Front and rear of a transformer cabinet are closed by the same removable panel, which one person takes off with a spanner and carries by hand. From the bottom middle of its outer face, M6 threads lie at x = ±336, heights 39, 357 and 675, and at x = 0, height 20. They sit in folded sheet, so they may be out by nearly a millimetre. The cabinet is 710 wide.

Hot air leaves between the panel and the lid's lower edge, which is at height 759. Dripping water must not get in there. A guard screen's lower edge runs 71 behind the outer face at height 759, and the panel should close up to it from below. Above height 703 the vent's end walls leave 640 clear. It should weigh well under 10 kg; 600 are made a year.

The panel must seal a face, shed drips from the vent and stay light. I laser-cut it from 1.5 mm DC01 steel, 707 wide, so that it stays inside the cabinet's 710. It weighs 6.4 kg.

The flat face ends at 686, which leaves a vent 73 high under the lid. From there the sheet leans inward at 45° for 98 mm. Its tip comes 69 behind the face and up to 755, just short of the guard screen, so water that blows in runs back out. This baffle is 634 wide and passes between the end walls with 3 mm a side. Relief slots 2 wide, beside the bend, let it fold while the strips next to it stay flat for the screws.

The seven holes are 8 mm for M6, which takes up the error of the folded parts. Corners are rounded to 2 mm because the panel is handled. One bend and powder coat finish it.

The model, in build123d:

```python
"""Cover panel. Front or rear cover, outer face on y = 0; its top leans in as the vent's drip baffle."""

import math
from build123d import *

SIDES = (-1, 1)
COVER_T = 1.5
RELIEF_W = 2
RELIEF_DEEP = 3
COVER_HOLE = 8  # for M6, with play across the bends
FOOT_H = 94
COVER_W, COVER_TOP = 707, 780
COVER_CORNER = 2  # the covers are carried by hand
BAFFLE_W, BAFFLE_L, BAFFLE_LEAN = 634, 98, 45
COVER_SCREW_X, COVER_SCREW_Z, COVER_SCREW_PITCH, SILL_SCREW_Z = 336, 133, 318, 114
COVER_SCREW_ZS = [COVER_SCREW_Z + k * COVER_SCREW_PITCH for k in range(3)]
COVER_SCREWS = [(s * COVER_SCREW_X, z) for s in SIDES for z in COVER_SCREW_ZS] + [(0, SILL_SCREW_Z)]


def bent(path, t, radius=None):
    """Section of sheet t thick that lies to the left of a path; the inside radius is t, unless one is given."""
    radius = radius or t
    points = [Vector(*p) for p in path]
    ways = [(b - a).normalized() for a, b in zip(points, points[1:])]
    lefts = [Vector(-w.Y, w.X) for w in ways]
    mitres = [lefts[0], *((a + b) / (1 + a.dot(b)) for a, b in zip(lefts, lefts[1:])), lefts[-1]]
    others = [p + m * t for p, m in zip(points, mitres)]
    with BuildSketch() as section:
        Polygon(*points, *others[::-1], align=None)
        for a, b, near, far in zip(ways, ways[1:], points[1:], others[1:]):
            inside, outside = (far, near) if a.cross(b).Z > 0 else (near, far)
            fillet(section.vertices().sort_by_distance(inside)[0], radius)
            fillet(section.vertices().sort_by_distance(outside)[0], radius + t)
    return section.sketch


height, lean = COVER_TOP - FOOT_H, math.radians(BAFFLE_LEAN)
tip = (BAFFLE_L * math.sin(lean), height + BAFFLE_L * math.cos(lean))
with BuildPart() as panel:
    extrude(Plane.YZ * bent([tip, (0, height), (0, 0)], COVER_T), BAFFLE_W / 2, both=True)
    with BuildSketch(Plane.XZ):
        Rectangle(COVER_W, height, align=(Align.CENTER, Align.MIN))
        Rectangle(BAFFLE_W, height, align=(Align.CENTER, Align.MIN), mode=Mode.SUBTRACT)
    extrude(amount=-COVER_T)
    with BuildSketch(Plane.XZ):
        with Locations(*[(x, z - FOOT_H) for x, z in COVER_SCREWS]):
            Circle(COVER_HOLE / 2)
        with Locations(*[(s * (BAFFLE_W + RELIEF_W) / 2, height) for s in SIDES]):
            Rectangle(RELIEF_W, 2 * RELIEF_DEEP)
    extrude(amount=-COVER_T, mode=Mode.SUBTRACT)
    corners = panel.edges().filter_by(lambda edge: abs(edge.length - COVER_T) < 1e-3)
    fillet(corners.group_by(Axis.X)[0] + corners.group_by(Axis.X)[-1] + corners.group_by(Axis.Z)[-1], COVER_CORNER)

result = panel.part
```
